Design the blades for a thruster driven from its rim, with nothing at the centre. They must give 330 N at standstill at 4,000 rpm from about 2 kW, in sea water with sand and weed.

They ride inside a stainless tube. From its rear stop, going forwards: the bore tapers from 90.6 mm to 91.0 mm at 20.5 mm, and is 92.1 mm from 21.5 mm on. Five M4 threads lie 17 mm ahead of the stop, 72 degrees apart; screws enter them from inside. Halfway between two of them a 3 mm pin stands in to radius 43 mm. A fixed lip begins 82.5 mm ahead of the stop. The duct at both ends is 86 mm inside.

Thrust pulls forwards, away from the stop. The tube turns anticlockwise, seen from the front. Peak torque is 12 N m. 300 a year.

Band and five blades are one moulding in PBT with 30% glass, which takes up little water and so keeps its fit. Pitch at the band is about 145 mm, 9.7 m/s at 4,000 rpm.

Blades are about 4 mm thick near the band, where a flare thickens the root, and 1.1 mm at their free ends, 6.5 mm from the axis. At full thrust and peak torque a blade takes 66 N along the axis and 2.4 N m / 30 mm = 80 N across it, together 104 N. Acting 13 mm from the band on a section modulus of about 60 mm³, that gives 23 MPa.

Seen along the axis nearly 4 degrees stay open between blades at the tightest radius, so a two-part mould draws without slides. The band is 80 mm long with 0.55 degrees of draft outside, matching the tube's taper. Its bore narrows from 86 to 85.2 mm where the mould halves meet.

The five screw holes are drilled 6.3 mm from outside, which lets in a cutter to countersink them from behind. A 3.4 mm notch, open to the rear, slides over the pin.

The model, in build123d:

```python
"""Propeller. Its axis is Y, with the front at -Y; the tube's rear stop is at y = 39."""

import functools
import math
from build123d import *

BORE_R = 86 / 2
LEAD = 0.5  # lead-in chamfers
BREAK = 0.3  # the notch widens by this, a side, towards its open end
KEY_ANGLE, KEY_PLAY = 108, 0.2
BLADES = 5
BAND_FRONT, BAND_REAR = -41, 39
BAND_R = 45.9
DRAFT = math.tan(math.radians(0.55))
BAND_WAIST = 2  # the bore narrows to here from the front, and the rear core reaches in under each blade
BAND_SCREW_Y, BAND_SCREW_AT = 22, 42.6
BAND_HOLE_D = 6.3
BLADE_EDGE, ROOT_FLARE, ROOT_RUN = 0.45, 2.2, 1.1
BLADE_ROWS = [
    (43.4, 11, -23.5, -48, 0.5, 3.2, 4.0),
    (35, 13, -24.5, -49, 0, 3.2, 3.7),
    (27, 18, -27, -49, -1, 2.8, 3.3),
    (19, 20, -28, -48, -1, 2.0, 2.8),
    (12, 13, -25, -49, -0.5, 1.2, 2.2),
    (8.5, 1, -19.5, -46, -2.5, 0.5, 1.7),
    (6.5, -14, -13.5, -35, -7, 0.1, 1.1),
]
BLADE_STATIONS = [0, 0.07, 0.16, 0.3, 0.5, 0.75, *(1 + k / 3 for k in range(16))]  # counted in rows
PIN_D = 3
CSK_D = 9  # ISO 10642 M4


def polar(r, angle, y=0.0):
    return Vector(r * math.cos(math.radians(angle)), y, r * math.sin(math.radians(angle)))


def about_duct(angle):
    return Rot(0, -angle, 0)


def facing(origin, normal):
    """A face to drill into: holes go in against the normal."""
    return Plane(origin, z_dir=normal)


def profile(*corners):
    """A lathe profile; a corner is (radius, y) or (radius, y, chamfer)."""
    with BuildSketch(mode=Mode.PRIVATE) as sketch:
        Polygon(*(c[:2] for c in corners), align=None)
        for r, y, size in (c for c in corners if len(c) > 2):
            chamfer(sketch.vertices().sort_by_distance((r, y, 0))[0], size)
    return sketch.sketch


BAND_SCREW_ANGLES = [k * 360 / BLADES for k in range(BLADES)]


def band_outside(y):
    return BAND_R - DRAFT * (y - BAND_FRONT)


def blade_row(station):
    """The blade's sizes between two rows, on a smooth curve through all of them."""
    rows = [[2 * a - b for a, b in zip(*BLADE_ROWS[:2])], *BLADE_ROWS, [2 * b - a for a, b in zip(*BLADE_ROWS[-2:])]]
    k = min(int(station), len(BLADE_ROWS) - 2)
    t = station - k
    return [b + t * (c - a + t * (2 * a - 5 * b + 4 * c - d + t * (3 * (b - c) + d - a))) / 2 for a, b, c, d in zip(*rows[k:k + 4])]


def blade_line(station, steps=6):
    """The radius of a section and its camber line, unrolled: (point, direction, half thickness), from the leading edge."""
    r, lead_angle, lead_y, trail_angle, trail_y, camber, thickness = blade_row(station)
    flare = ROOT_FLARE * math.exp((r - BLADE_ROWS[0][0]) / ROOT_RUN)
    nose = Vector(r * math.radians(lead_angle) - BLADE_EDGE, lead_y)
    chord = Vector(r * math.radians(trail_angle) + BLADE_EDGE, trail_y) - nose
    return r, [(nose + chord * u - Vector(0, 4 * camber * u * (1 - u)), (chord - Vector(0, 4 * camber * (1 - 2 * u))).normalized(),
                BLADE_EDGE + flare + (thickness / 2 - BLADE_EDGE) * 4 * u * (1 - u)) for u in (k / steps for k in range(steps + 1))]


def rolled(r, point):
    return polar(r, math.degrees(point.X / r), point.Y)


def blade_section(station):
    r, line = blade_line(station)
    front, back = ([rolled(r, p + Vector(-along.Y, along.X) * half * side) for p, along, half in line] for side in (1, -1))
    nose, tail = (rolled(r, p + along * half * side) for (p, along, half), side in ((line[0], -1), (line[-1], 1)))
    steps = list(range(len(line)))
    return Wire([Edge.make_spline(front, parameters=steps), Edge.make_three_point_arc(front[-1], tail, back[-1]),
                 Edge.make_spline(back[::-1], parameters=steps), Edge.make_three_point_arc(back[0], nose, front[0])])


@functools.cache
def blade():
    """A loft through sections that lie on cylinders, closed at root and tip."""
    skin = Shell.make_loft([blade_section(s) for s in BLADE_STATIONS])
    rims = Wire.combine([e for e in skin.edges() if sum(any(e.is_same(o) for o in f.edges()) for f in skin.faces()) == 1])
    return Solid(Shell([*skin.faces(), *(Face.make_surface(rim) for rim in rims)])).fix()


def core_step():
    """On the unrolled bore, (angle, y): where the mould's rear core reaches in behind a blade."""
    r, line = blade_line(BLADE_STATIONS[0])
    root = [(math.degrees(p.X / r), p.Y) for p, _, _ in line]
    (nose, front), tail = root[0], root[-1][0]
    return [(nose, front - 0.6), *root[1:], (tail, BAND_WAIST + 1), (tail + 360 / BLADES - 2.8, BAND_WAIST + 1), (nose + 4.8, front - 0.6)]


def band_inside(y):
    """The rear core's radius."""
    return BORE_R - DRAFT * (BAND_WAIST - BAND_FRONT) * (BAND_REAR - y) / (BAND_REAR - BAND_WAIST)


@functools.cache
def moulded_propeller():
    # 30% glass; PBT takes up little water
    waist, middle = band_inside(BAND_WAIST), BLADE_ROWS[0][3] + 180 / BLADES
    seam = about_duct(middle + 180 / BLADES - 1)  # between two blades
    with BuildPart(mode=Mode.PRIVATE) as step:
        revolve(seam * profile((band_inside(BAND_FRONT), BAND_FRONT), (BORE_R + 1, BAND_FRONT), (BORE_R + 1, BAND_WAIST), (waist, BAND_WAIST)), Axis.Y)
        with BuildSketch(Plane((0, 0, 0), x_dir=polar(1, middle + 90), z_dir=polar(1, middle))) as behind_blade:
            Polygon(*((waist * math.sin(math.radians(a - middle)), -y) for a, y in core_step()), align=None)
        extrude(behind_blade.sketch, BAND_R, dir=polar(1, middle), mode=Mode.INTERSECT)
    with BuildPart(mode=Mode.PRIVATE) as propeller:
        revolve(seam * profile((BORE_R, BAND_FRONT), (BAND_R, BAND_FRONT), (band_outside(BAND_REAR), BAND_REAR, LEAD), (BORE_R, BAND_REAR), (waist, BAND_WAIST)), Axis.Y)
        with Locations(*(about_duct(a) for a in BAND_SCREW_ANGLES)):
            add(step.part)
            add(blade())
        half = PIN_D / 2 + KEY_PLAY
        with BuildSketch(Plane(polar(BORE_R - 1, KEY_ANGLE), x_dir=(0, 1, 0), z_dir=polar(1, KEY_ANGLE))) as notch:  # clocks it on the key pin
            Polygon((BAND_SCREW_Y - 2 * half, -half), (BAND_REAR + 1, -half - BREAK), (BAND_REAR + 1, half + BREAK), (BAND_SCREW_Y - 2 * half, half), align=None)
            fillet(notch.vertices().group_by(Axis.X)[0], half - LEAD)
        extrude(notch.sketch, BAND_R - BORE_R + 1, dir=polar(1, KEY_ANGLE), mode=Mode.SUBTRACT)
    return propeller.part


with BuildPart() as propeller:
    add(moulded_propeller())
    with Locations(*(facing(polar(BAND_SCREW_AT - 1, a, BAND_SCREW_Y), -polar(1, a)) for a in BAND_SCREW_ANGLES)):
        CounterSinkHole(BAND_HOLE_D / 2, CSK_D / 2 + 1, 5, counter_sink_angle=90)

result = propeller.part
```
